- An encoder rides on its own bearings on a motor shaft's tail. This part keeps its body from turning, yet lets it follow the shaft's end float and tilt.
- Datum: the flat face of a fixed carrier plate, with two M3 threads at ±48 on one line through the shaft's axis.
- The encoder's mounting face is 6.6 above it: 48 across, with a 32 mm boss passing down through the middle and four M3 threads at ±14.5 each way.
- 2 above that face the body widens to 80, and its cover to 85.
- Load: bearing drag, about 0.02 N m. Any twist shows as position error; one line of the disc is 0.18°.
- Up to 100 °C. One per motor, 2,000 a year.

Turning has to be stiff and end float soft, which is what a thin flat strip does: stiff in its plane, weak across it. The part is 0.3 mm spring-hard 301 stainless, cut and bent in one piece.

A 44 x 41 mm table with a 33 mm hole screws under the encoder. Two arms, 20 mm wide, run out from it, bend down at 39 mm and end in feet on the carrier. The encoder touches only out to radius 24, so about 15 mm of each arm is free to flex, with 2 mm of air above it. The drag puts only 0.02 / 0.096 = 0.2 N on each foot.

The feet's screws at 48 mm stand outside the cover, so a screwdriver reaches them. Bends have a 1.5 mm inside radius, five times the thickness. Sideways across the arms the part is stiff, so the shaft's tail must run true.

CAD program (OpenSCAD, mm):

```openscad
// Coder flexure. Keeps the coder's body from turning and lets it follow the shaft; z = 0 lies on the carrier.

$fn = 96;
eps = 0.01;

CLEARANCE_HOLE = 3.4;  // M3
Z_BRAKE = -256;  // front of the motor's brake, along the shaft; the carrier lies on the brake's back
BRAKE_L = 48.4;
CARRIER_T = 4;
Z_CARRIER = Z_BRAKE - BRAKE_L;
Z_CODER = -322;  // the body's rear face
CODER_T = 5;
CODER_BOSS_D = 32;
CODER_TABLE_H = 2;
FLEXURE_T = 0.3;
FLEXURE_BEND = 1.5;
FLEXURE_W = 44;
FLEXURE_LEG = 39;
FLEXURE_END = 54;
EAR_W = 20;
EAR_R = 48;
FLEXURE_SCREW = 14.5;
Z_TABLE = -CODER_T - CODER_TABLE_H;
FLEXURE_RISE = Z_CARRIER - CARRIER_T - Z_CODER + Z_TABLE;

FLEXURE_BORE = CODER_BOSS_D + 1;
FLEXURE_TABLE = 2 * FLEXURE_SCREW + 12;

r = FLEXURE_BEND;
t = FLEXURE_T;
top = FLEXURE_RISE - FLEXURE_T;

function arc(centre, radius, from, to, steps = 24) =
    [for (i = [0 : steps])
        let (a = from + (to - from) * i / steps)
        centre + radius * [cos(a), sin(a)]];

// One side of the sheet, from the middle to the end of an ear; d is the height above the underside.
function face(d) = concat(
    [[0, top + d]],
    arc([FLEXURE_LEG - r, top - r], r + d, 90, 0),
    arc([FLEXURE_LEG + r + t, r + t], r + t - d, 180, 270),
    [[FLEXURE_END, d]]
);

function reversed(points) = [for (i = [len(points) - 1 : -1 : 0]) points[i]];

// Sheet seen edge on.
module bent_section() {
    for (side = [0, 1])
        mirror([side, 0])
            polygon(concat(face(t), reversed(face(0))));
}

// Sheet seen from above, with its holes.
module outline() {
    difference() {
        union() {
            square([EAR_W, 2 * (FLEXURE_END + eps)], center = true);
            offset(r = 5)
                square([FLEXURE_W - 10, FLEXURE_TABLE - 10], center = true);
        }
        circle(d = FLEXURE_BORE);
        for (x = [1, -1], y = [1, -1])
            translate([x * FLEXURE_SCREW, y * FLEXURE_SCREW])
                circle(d = CLEARANCE_HOLE);
        for (y = [EAR_R, -EAR_R])
            translate([0, y])
                circle(d = CLEARANCE_HOLE);
    }
}

module flexure() {
    intersection() {
        rotate([90, 0, 90])
            linear_extrude(height = FLEXURE_W + 2 * eps, center = true)
                bent_section();
        translate([0, 0, -eps])
            linear_extrude(height = FLEXURE_RISE + 2 * eps)
                outline();
    }
}

flexure();
```
